The fixed foot of a welding robot arm carries everything above it and houses its connections. Heights are from the floor; the turning axis is the centre.

- Floor: four M16 on 280 × 255 mm; two 10 mm pins at 108 mm forward, 136 mm to each side
- Turning reducer: mounting face at 239 mm, 132 mm pilot 3 mm deep, twelve M10 on a 100 mm circle, screwed from below
- Loads there: 2,200 N m tilting, 1,950 N m about the axis
- A 28 mm cable bundle rolls in a loop round the axis; keep radius 85 to 135 mm free from 38 mm up
- Behind it, a dry junction room for a 72 × 140 mm circuit board and a 190 × 82 mm connector plate
- End stop at the rear: buffers arrive on 186 mm radius, 250 mm high; travel ±170°
- The reducer's oil must drain to the front
- The loop's lower end is clamped to the foot by one M6 on 112 mm radius, 25° behind the right-hand side
- A sheet cover of 154 mm inner radius closes the front: two M6 on each side, 20 mm behind the axis, 84 and 250 mm high, and one M6 in front, 84 mm high
- A lid over the circuit board: four M5 on 64 × 182 mm
- Zero mark: a V notch for a feeler pin on the turning column, on 150 mm radius, 8° behind the right-hand side, 278.5 mm high
- 600 a year

A post, a cable room, a junction box and a stop in one rigid body call for a casting. At 600 a year sand moulds with two cores suit it. Ductile iron gives stiffness, and mass does no harm at the floor.

A hollow post in the middle carries the load. Near its top it is about 159 mm outside and 130 mm inside, so 2,200 N m gives only some 10 MPa. The M10 screws come up through its open bottom and clamp a 16 mm floor. The oil hose leaves by the same way, through a hole in the 22 mm foot.

The cables roll between the post and a drum wall that has its full height only round the rear half. The front stays open above a 96 mm rim, for laying them. Behind the drum a cast wall closes off the junction box, with one 40 mm hole for sealed cables. The stop is a rib on the box's roof, 24 mm wide at its root. The joint faces are milled, and the rest is painted.

The model, in CadQuery:

```python
"""Base frame."""

import math
import cadquery as cq

DRAFT, STOCK, LEAD_IN = 1.3, 3, 0.5
PITCH = {3: 0.5, 5: 0.8, 6: 1}
OUTPUT, OUT_CIRCLE, OUT_CLEAR = 132, 100, 11  # the turning reducer; A1 is the turning axis
CRANKS = (0, 120, 240)
OUT_ANGLES = [crank + 60 + step for crank in CRANKS for step in (-33, -11, 11, 33)]
OUT_PILOT, HUB_FLOOR = 3, 16  # depth of an output's pilot, and the wall that its screws clamp
FOOT, FOOT_THICK, FOOT_HOLES, FOOT_HOLE = (335, 310), 22, (280, 255), 18
DRUM_R = 154
DRUM_TOP = 272
RIM_TOP = 96
A1_OUTPUT = 239
BOX_BACK, BOX_HALF, BOX_TOP, BOARD_FLOOR = -310, 98, 148, 100  # junction box
BOARD_X = -253
BOARD_HOLES = (62, 130)
STOP_RIB_TOP = 263
BOX_WALL_R = 151
CABLE_SEAL_AT = (-152, -56, 55)
CABLE_SEAL = 40
DRAIN_AT, DRAIN_THREAD = (165, 0, 11), (14, 1.5)  # where A1's oil is let out
NOTCH_DEEP = 1.7
A1_NOTCH_R = 150
A1_NOTCH_AT = 262
A1_NOTCH_Z = 278.5


def polar(r, angle):
    return r * math.cos(math.radians(angle)), r * math.sin(math.radians(angle))


def outline(points):
    """A polygon; a third number rounds that corner."""
    sketch = cq.Sketch().face(cq.Wire.makePolygon([cq.Vector(p[0], p[1], 0) for p in points], close=True))
    for x, y, radius in (p for p in points if len(p) > 2):
        sketch = sketch.reset().vertices(cq.selectors.NearestToPointSelector((x, y, 0))).fillet(radius)
    return sketch.reset()


def plate(w, h, radius):
    """A rectangle with rounded corners."""
    return cq.Sketch().rect(w, h).vertices().fillet(radius).reset()


def turned(profile, arc=360):
    """A profile (radius, level) revolved about Z."""
    return cq.Workplane("XZ").placeSketch(outline(profile)).revolve(arc, (0, 0, 0), (0, 1, 0))


def drafted(x0, x1, y0, y1, radius, z, high, edge=0, angle=DRAFT):
    """A rounded block drawn upwards out of the parting plane, with its far edges rounded."""
    part = (
        cq.Workplane("XY", origin=((x0 + x1) / 2, (y0 + y1) / 2, z))
        .placeSketch(plate(x1 - x0, y1 - y0, radius))
        .extrude(high, taper=angle)
    )
    return part.faces(">Z").edges().fillet(edge) if edge else part


def drilled(at, d, depth, pitch=0, point=140):
    """Blind holes at the points of a workplane. A thread is drawn at its major diameter, and its drill goes three pitches deeper."""
    r = d / 2
    core, end = r - pitch / 2, -depth - 3 * pitch
    step = [(core, end), (core, -depth)] if pitch else []
    profile = [(0, end - core / math.tan(math.radians(point / 2))), *step, (r, -depth), (r, 0), (0, 0)]
    hole = cq.Workplane("XZ").polyline(profile).close().revolve(360, (0, 0, 0), (0, 1, 0)).val()
    return at.eachpoint(lambda loc: hole.moved(loc), True)


LOOP_LOW_R = 112
LOOP_LOW_AT = 245
SOLE_X, BASE_COVER_X, BASE_COVER_Z, FRONT_PAD = -74, -20, (RIM_TOP - 12, 250), DRUM_R - 0.2
PANEL_AT = (BOX_BACK, 0, 55)
LID_AT = (-255, 0, BOX_TOP)
BASE_FIXTURE = [(x, way * y) for x, y in ((-108, 136), (152, 90)) for way in (1, -1)]
A1_NOTCH = (*polar(A1_NOTCH_R, A1_NOTCH_AT), A1_NOTCH_Z)

# outer form
base = drafted(-FOOT[0] / 2, FOOT[0] / 2, -FOOT[1] / 2, FOOT[1] / 2, 24, -STOCK, FOOT_THICK + STOCK, edge=4)
post_top = A1_OUTPUT + OUT_PILOT + STOCK
base = base.union(turned([(0, 10), (95, 10), (95, 20), (84, 26, 8), (79, post_top), (0, post_top)]))  # post
base = base.union(turned([(141.2, 10), (153.3, 10), (151.5, RIM_TOP, 3), (143, RIM_TOP, 3)]))  # rim behind the cover
base = base.union(
    turned([(138, 12), (154.5, 12), (149, A1_NOTCH_Z + 2, 2), (143.2, A1_NOTCH_Z + 2, 2)], 168)
    .rotate((0, 0, 0), (0, 0, 1), 96)
)  # rear half of the drum
pillar = drafted(-44, -1, 137, DRUM_R + 6.8, 7, -STOCK, DRUM_TOP + 1, angle=1.1)
base = base.union(pillar).union(pillar.mirror("XZ"))  # pillars that the cover is screwed to
base = base.union(drafted(138.5, DRUM_R + STOCK + 1, -8.5, 8.5, 4, 10, RIM_TOP - 8, edge=1))
base = base.union(
    drafted(BOX_BACK - 5.5, -110, -BOX_HALF - 3, BOX_HALF + 3, 9, -STOCK, BOX_TOP + 2 * STOCK)
    .cut(turned([(0, -10), (144, -10), (147.5, 160), (0, 160)]))
)
base = base.union(drafted(-200, -144, -12, 12, 6, BOX_TOP - 5, STOP_RIB_TOP - BOX_TOP + 5, edge=3))  # A1 stop rib

# the rib's foot on the box and its joint with the drum
box_face = BOX_TOP + STOCK
base = (
    base.edges(cq.selectors.BoxSelector((-205, -13, box_face - 0.5), (-145, 13, STOP_RIB_TOP + 1), boundingbox=True))
    .filter(lambda e: e.BoundingBox().zmax < box_face + 0.1 or e.BoundingBox().xmin > -153)
    .fillet(4)
)
base = base.union(turned([(0, -12), (7.5, -12), (6, 1.8), (0, 1.8)]).translate(A1_NOTCH))  # boss of the A1 zero notch

# The hollow post; the junction box below with the circuit board's box over it, walled off from the loop room.
storeys = outline([(-299, 24, 4), (-100, 24), (-100, 140), (-210, 140), (-210, 175), (-296, 175), (-296, BOARD_FLOOR - 4, 4),
                   (-208, BOARD_FLOOR - 4, 3), (-208, BOARD_FLOOR - 13, 3), (-299, BOARD_FLOOR - 13, 4)])
room = (
    cq.Workplane("XZ").placeSketch(storeys).extrude(BOX_HALF - 14, both=True)
    .union(
        cq.Workplane("XY", origin=(-230, 0, 24))
        .placeSketch(plate(120, 2 * (BOX_HALF - 6), 8))
        .extrude(BOARD_FLOOR - 13 - 24)
    )  # room for the service loop
    .cut(cq.Workplane("XY").circle(BOX_WALL_R).extrude(BOX_TOP))
    .cut(
        cq.Workplane("YZ", origin=CABLE_SEAL_AT)
        .circle((CABLE_SEAL + 10) / 2)
        .circle((CABLE_SEAL - 2 * STOCK) / 2)
        .extrude(40)
    )  # boss of the cable seal, cored down to the wall
    .union(cq.Workplane("YZ", origin=(BOX_BACK - 30, 0, 55)).placeSketch(plate(156, 54, 8)).extrude(50))
)
boss = turned([(0, 0), (8, 0), (7, 8), (0, 8)]).val()
room = room.cut(
    cq.Workplane("XY", origin=(BOARD_X, 0, BOARD_FLOOR - 6))
    .rarray(*BOARD_HOLES, 2, 2)
    .eachpoint(lambda loc: boss.moved(loc), True)
)
hub_under = A1_OUTPUT - HUB_FLOOR - 2
room = room.union(turned([(0, -30), (71, -30), (65, hub_under, 4), (37, hub_under), (36, 275), (0, 275)]))
base = base.cut(room)

# fixture holes
fixture = cq.Workplane(cq.Plane((0, 0, -STOCK), (1, 0, 0), (0, 0, -1))).pushPoints(BASE_FIXTURE)
base = base.cut(drilled(fixture, 16, 10, point=118))
base = base.cut(cq.Workplane("XY", origin=(0, 0, -STOCK)).pushPoints(BASE_FIXTURE).circle(3.5).extrude(FOOT_THICK + STOCK))

# sole
base = base.cut(cq.Workplane("XY", origin=(SOLE_X, 0, -STOCK)).rect(500, 340).extrude(STOCK))
# hold-down bolts M16
base = base.cut(cq.Workplane("XY").rarray(*FOOT_HOLES, 2, 2).circle(FOOT_HOLE / 2).extrude(FOOT_THICK))
# locating pins
base = base.cut(cq.Workplane("XY").pushPoints([(108, 136), (108, -136)]).circle(5).extrude(FOOT_THICK))
# loop clamp
base = base.cut(cq.Workplane("XY").pushPoints([polar(LOOP_LOW_R, LOOP_LOW_AT)]).circle(3).extrude(FOOT_THICK))

# A1 output rim
rim = A1_OUTPUT + OUT_PILOT
base = base.cut(cq.Workplane("XY", origin=(0, 0, rim)).circle((OUTPUT + 32) / 2).extrude(6))
# A1 output pilot
base = base.cut(turned([(0, A1_OUTPUT), (OUTPUT / 2, A1_OUTPUT), (OUTPUT / 2, rim - LEAD_IN), (OUTPUT / 2 + LEAD_IN, rim), (0, rim)]))
# A1 output screws
hub = cq.Workplane("XY", origin=(0, 0, A1_OUTPUT - HUB_FLOOR - 3))
base = base.cut(hub.pushPoints([polar(OUT_CIRCLE / 2, a) for a in OUT_ANGLES]).circle(OUT_CLEAR / 2).extrude(HUB_FLOOR + 3))
# post bore
base = base.cut(cq.Workplane("XY", origin=(0, 0, A1_OUTPUT - HUB_FLOOR - 3)).circle(39).extrude(HUB_FLOOR + 3))
# screw face in the post
base = base.cut(cq.Workplane("XY", origin=(0, 0, A1_OUTPUT - HUB_FLOOR - 4)).circle(119 / 2).extrude(4))

# rim of the drum
slot_r, slot_half, slot_from, slot_to = 146, 21 / 2, 94, 253
slot_mid = (slot_from + slot_to) / 2
from_x, from_y = polar(slot_r, slot_from)
to_x, to_y = polar(slot_r, slot_to)
from_dx, from_dy = polar(slot_half, slot_from - 90)
to_dx, to_dy = polar(slot_half, slot_to + 90)
base = base.cut(
    cq.Workplane("XY", origin=(0, 0, A1_NOTCH_Z - 2.5))
    .moveTo(*polar(slot_r + slot_half, slot_from))
    .threePointArc(polar(slot_r + slot_half, slot_mid), polar(slot_r + slot_half, slot_to))
    .threePointArc((to_x + to_dx, to_y + to_dy), polar(slot_r - slot_half, slot_to))
    .threePointArc(polar(slot_r - slot_half, slot_mid), polar(slot_r - slot_half, slot_from))
    .threePointArc((from_x + from_dx, from_y + from_dy), polar(slot_r + slot_half, slot_from))
    .close()
    .extrude(5)
)
# face of the zero notch
base = base.cut(cq.Workplane("XY", origin=A1_NOTCH).circle(16).extrude(3))
# A1 zero notch, a V of 90 degrees
base = base.cut(
    cq.Workplane("YZ")
    .polyline([(0, -NOTCH_DEEP), (2 * NOTCH_DEEP, NOTCH_DEEP), (-2 * NOTCH_DEEP, NOTCH_DEEP)])
    .close()
    .extrude(10, both=True)
    .rotate((0, 0, 0), (0, 0, 1), A1_NOTCH_AT)
    .translate(A1_NOTCH)
)

# lid face and lid screws
base = base.cut(cq.Workplane("XY", origin=(-265, 0, BOX_TOP)).placeSketch(plate(128, 224, 10.5)).extrude(5))
base = base.cut(drilled(cq.Workplane("XY", origin=LID_AT).rarray(64, 182, 2, 2), 5, 10, PITCH[5]))
# board bosses and board standoffs
board = cq.Workplane("XY", origin=(BOARD_X, 0, BOARD_FLOOR))
base = base.cut(board.rarray(*BOARD_HOLES, 2, 2).circle(9).extrude(4))
board = cq.Workplane("XY", origin=(BOARD_X, 0, BOARD_FLOOR))
base = base.cut(drilled(board.rarray(*BOARD_HOLES, 2, 2), 3, 7, PITCH[3], point=118))
# connector face and connector plate screws
base = base.cut(cq.Workplane("YZ", origin=(BOX_BACK - 7, 0, 75)).rect(220, 170).extrude(7))
base = base.cut(drilled(cq.Workplane("ZY", origin=PANEL_AT).rarray(70, 89, 2, 3), 5, 11, PITCH[5]))
# cable seal
base = base.cut(cq.Workplane("YZ", origin=CABLE_SEAL_AT).circle(CABLE_SEAL / 2).extrude(38))

for side in (1, -1):
    y = side * (DRUM_R + 11)
    # foot of a cover pillar
    base = base.cut(cq.Workplane("XY", origin=(-23, y, -4)).placeSketch(plate(72, 22, 10.5)).extrude(60))
    # cover pillar
    base = base.cut(cq.Workplane("YZ", origin=(-46, y, 163)).placeSketch(plate(22, 244, 10.5)).extrude(46))
    # cover screws
    base = base.cut(
        cq.Workplane("XZ", origin=(BASE_COVER_X, side * DRUM_R, 0))
        .pushPoints([(0, z) for z in BASE_COVER_Z])
        .circle(3)
        .extrude(side * 17)
    )

# front cover pad and front cover screw
base = base.cut(cq.Workplane("YZ", origin=(FRONT_PAD, 0, 63)).placeSketch(plate(38, 81, 10.5)).extrude(5))
base = base.cut(drilled(cq.Workplane("YZ", origin=(FRONT_PAD, 0, BASE_COVER_Z[0])), 6, 9, PITCH[6]))
# drain of the loop room
base = base.cut(cq.Workplane("YZ", origin=(FRONT_PAD, 0, FOOT_THICK + 3.5)).circle(2.5).extrude(-20))
# A1 oil drain
base = base.cut(cq.Workplane("YZ", origin=DRAIN_AT).circle(10).extrude(3))
base = base.cut(drilled(cq.Workplane("YZ", origin=DRAIN_AT), DRAIN_THREAD[0], 13, DRAIN_THREAD[1]))
# way of the drain hose
base = base.cut(cq.Workplane("YZ", origin=DRAIN_AT).circle(4.5).extrude(-97))

result = base
```
